- Holds a small cable connector on the outside of a cab's front wall, so that the cab can be unplugged; 5 a year.
- Datum: middle of a wall slot's lower edge, on the wall's outer face; mm, z up.
- Slot: 8 wide, 18 high, through a 4 mm wall. A lever moves in it, never lower than z 6.3.
- Lugs beside the slot start at z 6.5. A thin rib under each, at x 4 to 4.9 on both sides, reaches down to z 4.85 and 14 out from the wall.
- A 2.2 screw comes from inside at z -2.8.
- Connector: 9.9 wide, 4.5 high, 12 long, axis at z 2.5, facing away from the wall. It has a sprung lance on each side, 2 high, 3 long and 0.5 proud.
- Its four 0.9 wires come through the slot with both ends already fitted, so they cannot be threaded.
- Plugging and unplugging by hand must not shift it.

The wires arrive finished, so nothing may have to be threaded. The block is therefore open along its top: connector and wires are laid in from above. It is printed in PETG on that flat top, with the layers running along its length.

The block is 13 x 11.4 x 18 mm. A nest of 10.2 x 4.7 holds the connector. A shoulder 8 mm from the wall takes the push of the plug, and the two lances spring into side windows and take the pull.

The open top is shut by the wall's own ribs. Two grooves let the block slide in under them, and the ribs then lie over the connector.

A spigot 7.4 wide and 2 deep enters the slot and keeps the block from turning. It ends at z 5.9, below the lever's lowest point. With the spigot in place, one screw from inside is enough.

The model, in OpenSCAD:

```openscad
// Socket holder. Stands on the front panel, about the socket's axis: z points away from the wall and y up, from 2.5 above the slot's lower edge.

$fn = 96;

st22_pilot = 1.9;
st22_deep = 9;
lead_in = 0.4;
ph_pitch = 2;
ph_w = 4.5;
slot_play = 0.3;
panel_t = 4;
slot_w = 8;
slot_z = 107;
holder_w = 13;
holder_h = 11.4;
holder_len = 18;
holder_top = 3.4;
holder_pocket = 4;
cab_socket_z = 109.5;
holder_screw_z = 104.2;
holder_way = 5;
receptacle_back = 6;
lance_w = 2;
lance_len = 3;
lance_h = 0.5;
nest_w = 4 * ph_pitch + 2.2;
nest_h = ph_w + 0.2;
keeper_play = 0.2;
corner_r = 3;
eps = 0.01;

module outline() {
    hull() {
        translate([-holder_w / 2, holder_top - holder_h + corner_r])
            square([holder_w, holder_h - corner_r]);
        for (side = [-1, 1])
            translate([side * (holder_w / 2 - corner_r), holder_top - holder_h + corner_r])
                circle(corner_r);
    }
}

// The receptacle is laid into its nest from above, ahead of a shoulder; its lances pass down two grooves into their windows
module nest() {
    x = nest_w / 2;
    depth = holder_pocket + receptacle_back;
    translate([0, 0, holder_len - depth])
        linear_extrude(depth + eps)
            polygon([
                [-x, -nest_h / 2],
                [x, -nest_h / 2],
                [x, holder_top - lead_in],
                [x + lead_in, holder_top],
                [x + lead_in, holder_top + eps],
                [-x - lead_in, holder_top + eps],
                [-x - lead_in, holder_top],
                [-x, holder_top - lead_in]
            ]);

    window_len = lance_len + 0.3;
    window_w = lance_w + 0.6;
    groove_w = nest_w + 2 * lance_h;
    translate([0, 0, holder_len - holder_pocket + 0.1 - window_len]) {
        translate([-holder_w / 2 - eps, -window_w / 2, 0])
            cube([holder_w + 2 * eps, window_w, window_len]);
        translate([-groove_w / 2, 0, 0])
            cube([groove_w, holder_top + eps, window_len]);
    }
}

// Grooves for the panel's keeper ribs
module keeper_grooves() {
    inner = slot_w / 2 - keeper_play;
    for (side = [0, 1])
        mirror([side, 0, 0])
            translate([0, 0, -eps])
                linear_extrude(holder_len + 2 * eps)
                    polygon([
                        [inner, nest_h / 2 - slot_play],
                        [nest_w / 2, nest_h / 2 - slot_play],
                        [nest_w / 2, nest_h / 2 - slot_play + holder_top],
                        [inner, nest_h / 2 - slot_play + holder_top]
                    ]);
}

// A spigot clocks it in the slot and leads the wires through; one screw holds it from inside
module spigot() {
    w = slot_w - 2 * slot_play;
    h = cab_socket_z + holder_top - slot_z - slot_play;
    translate([-w / 2, holder_top - h, -panel_t / 2])
        cube([w, h, panel_t / 2 + eps]);
}

// The wires' way is open along the top, so that a finished lead is laid in
module wire_way() {
    translate([-holder_way / 2, -1, -panel_t])
        cube([holder_way, holder_h, panel_t + holder_len + eps]);
    translate([-2 * ph_pitch, -1, 2])
        cube([4 * ph_pitch, 2, holder_len]);
}

module screw_hole() {
    translate([0, holder_screw_z - cab_socket_z, -eps])
        cylinder(h = st22_deep + 1 + eps, d = st22_pilot);
}

difference() {
    union() {
        linear_extrude(holder_len)
            outline();
        spigot();
    }
    nest();
    keeper_grooves();
    wire_way();
    screw_hole();
}
```
